We need the armour over the right thigh of a standing toy robot, glossy red, seen from close up. Measure from the robot's middle plane, the floor and the front face of the leg's flat frame, on which it sits.

It covers the leg from 92 mm above the floor up to the belly plate's edge, which it meets at about 182 mm on the outer side. Two 2.6 mm tapping screws, 8 mm long, come through the 2 mm frame from behind, 22 mm out at 116 mm high and 31.3 mm out at 158 mm.

A round knee cap, 14.5 mm across with a 6 mm spigot 2.8 mm long, is cemented on 21.5 mm out and 105.3 mm high, its back 17 mm in front of the frame. A separate belly plate takes the place of the upper inner part; its edge runs through (out, high) 0, 134; 9.5, 141; 12, 138.6; 25.5, 143.3; 28.3, 167; 28, 175; 35, 180; 40, 188.5.

When the toy folds, other parts pass 40 mm out, and a depth of up to 22 mm keeps it 10 mm off the floor. It only takes handling. 100,000 a year, one per toy.

A sculpted cover at this volume is a moulding: an ABS shell with 1.8 mm walls, 1.5 mm at the lower end and up to 3.7 mm at the fin, open at the back, painted. It is pulled straight off the frame's face, so the core can form the hollow and the screw bosses together.

The bosses are 5.6 mm across. The lower one takes a pilot 13.5 mm deep, the upper one only 7.5 mm, because the shell is only about 9 mm deep there. A 4 mm rib ties that upper boss to the outer wall. The shell is cut back along the belly plate's edge with a 0.55 mm gap.

At the knee a round pad rises to 17 mm with a 6.06 mm hole, so the cap sits flat on a curved surface. A raised fin, a knee guard, a fine seam and four short grooves give the armour its look. The fin stands less than 2 mm proud and stays inside the 40 mm limit. But it is solid: with the wall under it the plastic is 1.8 + 1.9 = 3.7 mm thick, twice the rest, and can sink where the gloss shows it. The hollow must go 1.4 mm deeper behind the fin, starting 1.8 mm inside its outline; that leaves 2.3 mm, and 1.8 mm under the fin's facet.

The model, in CadQuery:

```python
"""Right thigh, drawn as the left one (+x) and mirrored. The frame's front face is at y = -73, and forward is -y; z is the height above the floor."""

import math
import cadquery as cq

DRAFT = 1.0
SCREW_PILOT = 2.1
BOSS = 5.6


def polar(origin, radius, degrees):
    return origin[0] + radius * math.cos(math.radians(degrees)), origin[1] + radius * math.sin(math.radians(degrees))


def heading(a, b):
    return math.degrees(math.atan2(b[1] - a[1], b[0] - a[0]))


def grown(points, by):
    """An outline's corners moved outward."""
    turn = math.copysign(90, sum(a[0] * b[1] - b[0] * a[1] for a, b in zip(points, [*points[1:], points[0]])))
    out = []
    for before, here, after in zip([points[-1], *points], points, [*points[1:], points[0]]):
        a = heading(before, here)
        bend = (heading(here, after) - a + 180) % 360 - 180
        out.append(polar(here, by / math.cos(math.radians(bend) / 2), a + bend / 2 - turn))
    return out


def rect(u0, u1, v0, v1):
    return [(u0, v0), (u1, v0), (u1, v1), (u0, v1)]


def band(points, width, radius=8):
    """A strip along a bent line of three points."""
    ways = [heading(a, b) for a, b in zip(points, points[1:])]
    turns = list(zip([ways[0], *ways], [*ways, ways[-1]]))

    def edge(side):
        return [polar(p, width / 2 / math.cos(math.radians(b - a) / 2), (a + b) / 2 + side * 90) for p, (a, b) in zip(points, turns)]

    outline = edge(1) + edge(-1)[::-1]
    x, z = points[1]
    bend = cq.selectors.BoxSelector((x - width, z - width, -1), (x + width, z + width, 1))
    return cq.Sketch().polygon([*outline, outline[0]]).vertices(bend).fillet(radius)


def prism(points, start, end, draft=DRAFT):
    """An outline in (x, z) drawn out along y; it narrows from start to end by the draft."""
    far = grown(points, -abs(end - start) * math.tan(math.radians(draft)))
    a = [cq.Vector(x, start, z) for x, z in points]
    b = [cq.Vector(x, end, z) for x, z in far]
    walls = [[a[i - 1], a[i], b[i], b[i - 1]] for i in range(len(a))]
    faces = [cq.Face.makeFromWires(cq.Wire.makePolygon(loop, close=True)) for loop in [a, b, *walls]]
    return cq.Workplane(obj=cq.Solid.makeSolid(cq.Shell.makeShell(faces)))


def cone(place, d, start, end, draft=DRAFT):
    """A round prism."""
    length = abs(end - start)
    return cq.Workplane(obj=cq.Solid.makeCone(
        d / 2, d / 2 - length * math.tan(math.radians(draft)), length,
        cq.Vector(place[0], start, place[1]), cq.Vector(0, math.copysign(1, end - start), 0)))


def flat_of(row):
    return (row[len(row) // 2] - row[0]).cross(row[-1] - row[0]).normalized()


def sunk(rows, depth):
    """The rows moved inward, each in its own plane, so that the wall measures depth square to the skin."""
    rows = [[cq.Vector(*p) for p in row] for row in rows]
    if not depth:
        return rows
    moved = []
    for i, row in enumerate(rows):
        line = []
        for j, p in enumerate(row):
            steps = [(b - a).normalized() for a, b in zip(row[max(j - 1, 0):j + 1], row[max(j - 1, 0) + 1:j + 2])]
            along = (steps[0] + steps[-1]).normalized()
            normal = along.cross(rows[min(i + 1, len(rows) - 1)][j] - rows[max(i - 1, 0)][j]).normalized()
            inward = flat_of(row).cross(along)
            line.append(p + inward * (depth / max(abs(normal.dot(inward)), 0.6) / max(along.dot(steps[0]), 0.8)))
        moved.append(line)
    return moved


def loft(sections):
    wires = [cq.Wire.makePolygon(points, close=True) for points in sections]
    return cq.Workplane(obj=cq.Solid.makeLoft(wires, True))


def filled(rows, depth, base):
    """The solid under a panel, depth below its skin, down to the plane at base."""
    sections, way = [], cq.Vector(0, 1, 0)
    for row in sunk(rows, depth):
        down = way - flat_of(row) * flat_of(row).dot(way)
        feet = [(p, p + down * ((base - p.y) / down.y)) for p in (row[-1], row[0])]
        sections.append([*row, *(foot for p, foot in feet if (foot - p).Length > 1e-4)])
    return loft(sections)


def layer(rows, top, bottom):
    """The layer of a panel between two depths below its skin."""
    return loft([[*a, *b[::-1]] for a, b in zip(sunk(rows, top), sunk(rows, bottom))])


def across_z(rows):
    """Level rows; the first and the last lean by the draft toward the pull along y."""
    out = []
    for k, (z, *profile) in enumerate(rows):
        lean = 0.03 * ((k == 0) - (k == len(rows) - 1))
        out.append([(x, y, z + lean * abs(y - profile[0][1])) for x, y in profile])
    return out


LEG_BACK = -73  # the leg shells lie on their frame here
LEG_X = 21.5  # each leg's middle
THIGH = across_z([
    (92, (13.5, LEG_BACK), (13.8, -80), (17, -85), (22, -86), (27, -85), (30.7, -80), (31, LEG_BACK)),
    (100, (11, LEG_BACK), (11.3, -82), (15, -88.5), (21.5, -89.5), (28, -88), (34.7, -81), (35, LEG_BACK)),
    (121, (8.7, LEG_BACK), (9, -82), (13, -88), (20, -89.5), (28, -87.5), (35.7, -81), (36, LEG_BACK)),
    (143, (8, LEG_BACK), (8.3, -81), (12, -86), (20, -87), (28, -85.5), (35.4, -80), (35.7, LEG_BACK)),
    (188, (8, LEG_BACK), (8.3, -80), (12, -84), (20, -85), (29, -83), (36.7, -77.5), (37, LEG_BACK))])
KNEE_CAP, KNEE_CAP_D, KNEE_FACE = (LEG_X, 105.3), 14.5, -90
THIGH_SCREWS = [(22, 116), (31.3, 158)]
BELLY_EDGE = [(0, 134), (9.5, 141), (12, 138.6), (25.5, 143.3), (28.3, 167), (28, 175), (35, 180), (40, 188.5)]

front = cq.Workplane("XZ", origin=(0, -70, 0))  # outlines on the skin are drawn out from here, forward
fin = [(19.5, 122), (27.5, 135), (33, 146.5), (35.3, 151), (42, 149), (42, 106.5), (33.5, 106.5), (33.5, 120.3)]

thigh = filled(THIGH, 0, LEG_BACK)
thigh = thigh.union(filled(THIGH, -1.9, LEG_BACK).intersect(prism(fin, -100, -70, -DRAFT)))

# The room in the half shell, pulled along y
room = filled(THIGH, 1.8, LEG_BACK + 1).intersect(prism(rect(-60, 60, 93.4, 200), LEG_BACK + 2, LEG_BACK - 30, 2))
thigh = thigh.cut(room)

# knee guard
guard = front.polyline([(22.5, 119.6), (32.6, 118.8), (31.4, 108.5), (30.2, 108.5), (28.8, 116.8)]).close().extrude(30)
thigh = thigh.union(layer(THIGH, -1, 0.5).intersect(guard))

# facet of the fin
facet = front.polyline([(23, 123.8), (32.6, 122.8), (32.9, 142), (29, 134)]).close().extrude(30)
thigh = thigh.cut(layer(THIGH, -3, -1.4).intersect(facet))

# seam up to the hip
seam = front.placeSketch(band([(30.3, 144.5), (32.4, 158), (33.2, 174)], 0.8, 30)).extrude(30)
thigh = thigh.cut(layer(THIGH, -1, 0.4).intersect(seam))

slots = (
    front.pushPoints([(x + 0.6, 136.75 + (x - 13) * 0.35) for x in (13.5, 16.5, 19.5, 22.5)])
    .rect(1.2, 4.5)
    .extrude(30)
)
thigh = thigh.cut(layer(THIGH, -1, 0.5).intersect(slots))

thigh = thigh.cut(prism(grown([*BELLY_EDGE, (40, 200), (0, 200)], 0.55), -92, LEG_BACK + 1, 0.6))

core = filled(THIGH, 1, LEG_BACK + 1)
thigh = thigh.union(cone(KNEE_CAP, KNEE_CAP_D - 1, KNEE_FACE, -84, -DRAFT).cut(core))
thigh = thigh.cut(cq.Workplane("XZ", origin=(0, -80, 0)).center(*KNEE_CAP).circle(6.06 / 2).extrude(20))

x, z = THIGH_SCREWS[1]
tie = prism(rect(x + 1.6, 38, z - 2, z + 2), LEG_BACK, -90, -DRAFT)
thigh = thigh.union(tie.intersect(core))  # ties the upper boss to the wall

# Bosses end inside the body that lies under the skin; cored holes for the tapping screws
for place, depth in zip(THIGH_SCREWS, (13.5, 7.5)):
    thigh = thigh.union(cone(place, BOSS, LEG_BACK, -100, -DRAFT).intersect(core))
    thigh = thigh.cut(cone(place, SCREW_PILOT, LEG_BACK, LEG_BACK - depth, 0.6))

result = thigh.mirror("YZ")
```
